A servo's arm turns the shaft's motion into the pull of a push rod. Users fit it by hand, at the angle they want.
- Shaft: 20-tooth spline, 4.8 mm over the tips and 4.3 mm at the roots, 2.9 mm long, starting at height 0, the lowest this piece may reach.
- Screw: 2 mm thread, 6 mm long, pan head 4.2 mm across, into the shaft's end. It must enter the shaft by at least 4 mm.
- The servo's case has flat tops at −0.3 mm, which the arm sweeps over.
- Rods: 1 mm wire. Largest throw at 15 mm from the axis, smaller ones down to about 7 mm.
- Load: 0.2 N m jammed, so 13 N at 15 mm.
- It should stay on the shaft before the screw is in.
- 300,000 a year, sold with each servo.

PA6 suits a spline that is pushed on by hand, since it gives a little and doesn't crack. The hole is 0.04 mm smaller than the shaft's spline, so the horn holds until the screw is driven. A cone at the mouth helps it find the teeth.

The hub is 6.8 mm across, with about 1 mm of wall round the spline. It is 4 mm high, which leaves 1.1 mm of nylon under the screw's head and lets the screw enter the shaft by 4.9 mm.

The arm leaves the hub at the top, with its underside 2.6 mm above the hub's, so rod ends have room over the case. It is 1.4 mm thick and tapers from 5.8 to 4.4 mm in width. At the hub's edge the jam load gives 13.3 × 11.6 / 7.1 = 22 MPa, well within nylon's strength.

Five 1.1 mm holes, 2.2 mm apart, run from 15 down to 6.2 mm. Holes of 1 mm would be too tight: a 1 mm wire has no play in them, so it must be forced in and can't turn freely. The extra 0.1 mm gives it that play, and still leaves 1.1 mm of nylon between the holes. The piece is injection moulded and parts at the arm's underside.

CAD program (FreeCAD, mm):

```python
"""Horn."""

import math
import FreeCAD as App
import Part
from FreeCAD import Vector

DRAFT = 0.5
SEAM_R = 0.15
LEAD_IN = 0.3
FLOAT = 0.05
SPLINE_TEETH, SPLINE_D, SPLINE_ROOT, SPLINE_L, SPLINE_GRIP = 20, 4.8, 4.3, 2.9, 0.04  # standard micro servo spline
HUB_D = 6.8
HUB_H = 4
ARM_T, ARM_ROOT_W = 1.4, 5.8
ARM_L, ARM_TIP_W, ARM_TIP_R = 17, 4.4, 1.2
ARM_HOLE, ARM_HOLES, ARM_HOLE_PITCH, REACH = 1.1, 5, 2.2, 15  # for 1 mm push rods, with play to turn
HORN_SCREW_HOLE = 2.2


def polar(r, degrees):
    return Vector(r * math.cos(math.radians(degrees)), r * math.sin(math.radians(degrees)), 0)


def prism(points, height):
    return Part.Face(Part.makePolygon(points + points[:1])).extrude(Vector(0, 0, height))


def rim(part, z):
    """The outer edges of the faces that lie flat at height z."""
    flat = [f for f in part.Faces if isinstance(f.Surface, Part.Plane) and abs(f.CenterOfMass.z - z) < 1e-4]
    return [e for f in flat for e in f.OuterWire.Edges]


def serration(count, tip_d, root_d, length):
    corners = ((root_d, -0.4), (tip_d, -0.13), (tip_d, 0.13), (root_d, 0.4))
    return prism([polar(d / 2, (k + share) * 360 / count) for k in range(count) for d, share in corners], length)


under_arm = HUB_H - ARM_T
arm = prism(
    [
        Vector(0, -ARM_ROOT_W / 2, under_arm),
        Vector(ARM_L, -ARM_TIP_W / 2, under_arm),
        Vector(ARM_L, ARM_TIP_W / 2, under_arm),
        Vector(0, ARM_ROOT_W / 2, under_arm),
    ],
    ARM_T,
)
# the two upright edges at the tip
tip = [
    e for e in arm.Edges
    if abs(e.CenterOfMass.x - ARM_L) < 1e-4 and abs(e.CenterOfMass.z - under_arm - ARM_T / 2) < 1e-4
]
arm = arm.makeFillet(ARM_TIP_R, tip)
horn = arm.fuse(Part.makeCylinder(HUB_D / 2, ARM_T, Vector(0, 0, under_arm))).removeSplitter()
horn = horn.makeFillet(SEAM_R, rim(horn, HUB_H))
hub_base_r = HUB_D / 2 - under_arm * math.tan(math.radians(DRAFT))
horn = horn.fuse(Part.makeCone(hub_base_r, HUB_D / 2, under_arm)).removeSplitter()

horn = horn.cut(serration(SPLINE_TEETH, SPLINE_D - SPLINE_GRIP, SPLINE_ROOT - SPLINE_GRIP, SPLINE_L))
horn = horn.cut(Part.makeCone(SPLINE_D / 2 + 2 * FLOAT, SPLINE_ROOT / 2 - FLOAT, LEAD_IN + 2 * FLOAT))
horn = horn.cut(Part.makeCylinder(HORN_SCREW_HOLE / 2, HUB_H))
for k in range(ARM_HOLES):
    horn = horn.cut(Part.makeCylinder(ARM_HOLE / 2, HUB_H, Vector(REACH - k * ARM_HOLE_PITCH, 0, 0)))

result = horn
Part.show(result)
```
